A tow arm hinges on this pin above a sonar fish, which would drop off the arm if the pin worked out. From the arm's middle plane, the arm's two tines have 17 mm holes and reach from 12.2 to 21 mm on each side, and between them two fixed lugs, from 5 to 11 mm, hold bronze bushes of 17.16 mm bore. The arm must swing freely under a pull of 6.6 kN, and the pin must come through one snag of 20 kN without bending; it works in salt water and is taken out on deck with spanners. The yearly need is 12.

The 20 kN snag sets the diameter. Each side passes 10 kN from the tine to the lug, about 8.6 mm apart, which bends the pin with 86 N m. A 16.95 mm shank has a section modulus of 478 mm³, so it sees 180 MPa, just under the 205 MPa yield of 316. That steel also suits the sea, and the pin is turned from bar.

The shank is 42.2 mm long, 0.2 more than the arm is wide. The nut therefore tightens on the pin's shoulder and never pinches the tines. Beyond it the end steps down to an M10 thread, with a relief groove, for a lock nut on a washer 20 mm wide and 2 mm thick. The washer must not be left out: the nut is only 16 mm across its flats, and the tine's hole is 17 mm.

A 3.5 mm cross hole lies 19 mm past the shoulder, just outside the nut. A split ring in it keeps the nut on the pin if it ever works back. The 22 mm head has two flats, 19 mm apart, for a spanner.

CAD program (build123d, mm):

```python
"""Arm pin, along z. The origin is under the head, 21 mm from the arm's middle plane; shank and thread run toward -z."""

from math import cos, radians, sin
from build123d import *

LEAD_IN = 1
CHEEK_T, RAIL_T = 36, 20
WING_PIN_D = 16
ARM_PIN_D = 17
ARM_R = 21
PINS = {"arm": (ARM_PIN_D, 2 * ARM_R + 0.2, 22, 19, 24), "wing": (WING_PIN_D, RAIL_T + 2 * CHEEK_T + 0.2, 20, 17, 17)}  # shank, its length, head, its flats, threaded end
PIN_THREAD, PIN_RELIEF, PIN_ROOT_R, PIN_HEAD_H = 10, 3, 3.9, 8
SPLIT_RING_HOLE = 3.5
SPLIT_RING_Z = -PINS["arm"][1] - 19


def axial(x, spot, way=1):
    """On a face across the x axis at spot = (radius, angle), with z pointing along +x (way 1) or -x (-1)."""
    return Pos(x, spot[0] * sin(radians(spot[1])), spot[0] * cos(radians(spot[1]))) * Rot(0, 90 * way, 0)


def half_section(outside, bore=None, axis="z"):
    bore = bore or [(outside[0][0], 0), (outside[-1][0], 0)]
    with BuildSketch(Plane.XY if axis == "x" else Plane.XZ) as section:
        Polygon(*[(s, r) if axis == "x" else (r, s) for s, r in outside + bore[::-1]], align=None)
    return section.sketch


def pin_outside(which):
    d, grip, head_d, _, end = PINS[which]
    tip, relief = -grip - end, -grip - PIN_RELIEF
    return [(tip, PIN_THREAD / 2 - LEAD_IN), (tip + LEAD_IN, PIN_THREAD / 2), (relief, PIN_THREAD / 2), (relief, PIN_ROOT_R), (-grip, PIN_ROOT_R), (-grip, d / 2 - 0.3),
            (-grip + 0.3, d / 2 - 0.025), (0, d / 2 - 0.025), (0, head_d / 2), (PIN_HEAD_H - LEAD_IN, head_d / 2), (PIN_HEAD_H, head_d / 2 - LEAD_IN)]


def pivot_pin(which):
    with BuildPart() as pin:
        revolve(half_section(pin_outside(which)))
        Box(PINS[which][3], 40, 300, mode=Mode.INTERSECT)
    return pin.part


with BuildPart() as pin:
    add(pivot_pin("arm"))
    with Locations(axial(0, (SPLIT_RING_Z, 0))):
        Hole(SPLIT_RING_HOLE / 2)

result = pin.part
```
